Four of these hang a sensor mount from two payload rails under a drone, which makes 400 a year.

Datum is the rail's axis. The rail is a 12 mm aluminium tube with a 1 mm wall. A wire-rope isolator hangs beside it, with its flat top 8 mm below the axis and its M3 thread 10.5 mm to the side. The isolator's top bar is 8 mm wide across the rail, 16 mm along it, and tapped 5 mm deep.

The part grips the rail anywhere along its length and holds the isolator. It carries 7 N at rest and about 23 N in a full-thrust climb. It must not slip when the pod is pushed on by hand, and must not crush the tube. Please keep the number of screws down. It is used outdoors.

One M3 x 20 screw can do both jobs. It passes down through two jaws, draws them together on the rail, and ends 4 mm deep in the isolator.

The clamp is a split eye milled from 6061 and anodised. The eye is 16 mm outside round the 12 mm rail, leaving 2 mm of wall that can flex shut. A 1 mm slit runs out through the jaw, which ends 15 mm from the rail's axis. The 3.4 mm screw hole has 2.8 mm of metal on either side, toward the rail and toward the jaw's end.

Each jaw is 7.5 mm thick, so it stays straight while the thin eye bends. The jaw's flat underside covers the isolator's bar across the rail and sits square on it. A width of 8 mm along the rail is plenty for 23 N and spreads the grip on the thin tube.

The model, in CadQuery:

```python
"""Rail clamp. One screw passes both jaws into an isolator, and draws the slit shut. The rail runs along Y."""

import cadquery as cq

M3_CLEAR = 3.4
RAIL_D = 12
RAIL_CLAMP_W = 8
RAIL_CLAMP_H = 16
RAIL_CLAMP_JAW = 15
RAIL_CLAMP_SCREW = 10.5
RAIL_CLAMP_SLIT = 1


def clamp_outline():
    """An eye for a rail, with a jaw toward +X."""
    jaw = cq.Workplane("XY").box(
        RAIL_CLAMP_JAW, RAIL_CLAMP_W, RAIL_CLAMP_H, centered=(False, True, True)
    )
    return (
        cq.Workplane("XZ")
        .circle(RAIL_CLAMP_H / 2)
        .extrude(RAIL_CLAMP_W / 2, both=True)
        .union(jaw)
    )


def clamp_opening():
    slit = cq.Workplane("XY").box(
        RAIL_CLAMP_JAW, RAIL_CLAMP_W, RAIL_CLAMP_SLIT, centered=(False, True, True)
    )
    return (
        cq.Workplane("XZ")
        .circle(RAIL_D / 2)
        .extrude(RAIL_CLAMP_W / 2, both=True)
        .union(slit)
    )


clamp = (
    clamp_outline()
    .cut(clamp_opening())
    .copyWorkplane(cq.Workplane("XY", origin=(RAIL_CLAMP_SCREW, 0, 0)))
    .circle(M3_CLEAR / 2)
    .cutThruAll()
)

result = clamp
```
